Seal the bottom cover of a plastic housing that holds a motor and a circuit board. The datum is the housing's vertical axis, with y toward the front.

- Rim: a wall 3.5 mm wide. Its outside is a 99 mm radius at the front, with straight sides at x = ±99 and a back at y = -128, corners 20 mm.
- A panel 88 mm wide breaks through the front to y = 100, with a 4 mm wall.
- Screws: eight, at (±62, 69.7), (±93.3, 0), (±93.3, -70) and (±60, -122.3). Each passes a round pad of 5.8 mm on the cover, which stops the cover 2 mm from the rim.
- A fence on the cover stands 12.3 mm inside the outer edge, and 4.5 mm inside it at the panel.
- Pressure-washer jets, grease, -20 to 60 °C.
- The cover is 3 mm plastic and must not bow.
- 2,000 pieces a year.

The pads fix the gap at 2 mm, so the thickness sets the squeeze. A 3 mm sheet is pressed by a third. Closed-cell nitrile foam takes that at low force, so eight screws don't bow a 3 mm cover, and it resists grease and doesn't soak up water.

The rim is only 3.5 mm wide, and the screws stand just inside it. I make the band 12 mm wide, so that it closes round every screw hole and ends 0.3 mm from the fence, which backs it against a jet. At the panel it narrows to 4 mm, the width of the wall there.

The holes are 5.8 mm, the size of the pads, and so locate the gasket during assembly. The narrowest web, outside a hole, is 2.8 mm. A steel-rule die cuts the whole outline in one stroke, and such a die is cheap enough for 2,000 a year.

CAD program (build123d, mm):

```python
"""Cover gasket."""

from math import radians, tan
from build123d import *

Z = Vector(0, 0, 1)
ADD, CUT = Mode.ADD, Mode.SUBTRACT
WALL = 4
BODY_R, BODY_BACK, PLINTH = 93, 122, 6
COVER_SCREWS = [(s * x, y) for x, y in ((62, 69.7), (93.3, 0), (93.3, -70), (60, -122.3)) for s in (-1, 1)]
GASKET = 3
PAD_D = 5.8
PANEL_Y = 100
PANEL_HALF = 44


def facing(origin, way, across=None):
    return Plane(origin=origin, x_dir=across, z_dir=way)


def outline(points, plane=Plane.XY):
    """A closed face; a third number rounds that corner."""
    face = Face(Wire.make_polygon([p[:2] for p in points]))
    for x, y, *radius in points:
        if radius:
            face = face.fillet_2d(radius[0], [face.vertices().sort_by_distance((x, y, 0))[0]])
    return plane * face


def revolved(points):
    return Solid.revolve(outline(points, Plane.XZ), 360, Axis.Z)


def prism(face, way, mode=ADD):
    add(Solid.extrude(face, way), mode=mode)


def hole(at, along, d, depth, flat=False):
    """Depth is that of the full diameter."""
    return {"at": Vector(at), "along": Vector(along).normalized(), "d": d, "depth": depth, "angle": 180 if flat else 118}


def point_of(h):
    return h["d"] / 2 * tan(radians(90 - h["angle"] / 2))


def drill(holes):
    cuts = []
    for h in holes:
        plane, r, lead = facing(h["at"], h["along"]), h["d"] / 2, -2 * ("slanted" in h)
        mouth = [(h["thread"][0] / 2, 0), (h["thread"][0] / 2, h["length"]), (r, h["length"])] if "thread" in h else [(r, lead)]
        cuts.append(plane * revolved([(0, lead), *mouth, (r, h["depth"]), (0, h["depth"] + point_of(h))]))
        if "countersink" in h:
            cuts.append(plane * revolved([(0, 0), (h["countersink"] / 2, 0), (0, h["countersink"] / 2)]))
    add(cuts, mode=CUT)


def plan(grow, z=0):
    """The housing's D-shaped plan, grown all round."""
    with BuildSketch() as sketch:
        Circle(BODY_R + grow)
        Rectangle(2 * (BODY_R + grow), BODY_BACK + grow, align=(Align.CENTER, Align.MAX))
        fillet(sketch.vertices().group_by(Axis.Y)[0], 14 + grow)
    return sketch.face().moved(Pos(Z=z))


def panel_plan(grow, z=0):
    half, front = PANEL_HALF + grow, PANEL_Y + grow
    return outline([(-half - 1.5, 60), (half + 1.5, 60), (half, front, 7 + grow), (-half, front, 7 + grow)], Plane.XY.offset(z))


def rim_plan(body=PLINTH, panel=0):
    return (plan(body) + panel_plan(panel)).faces()[0]


with BuildPart() as gasket:
    prism(rim_plan(), Z * GASKET)
    prism(plan(-6), Z * GASKET, CUT)
    prism(panel_plan(-WALL), Z * GASKET, CUT)
    drill([hole((x, y, 0), Z, PAD_D, GASKET) for x, y in COVER_SCREWS])

result = gasket.part
```
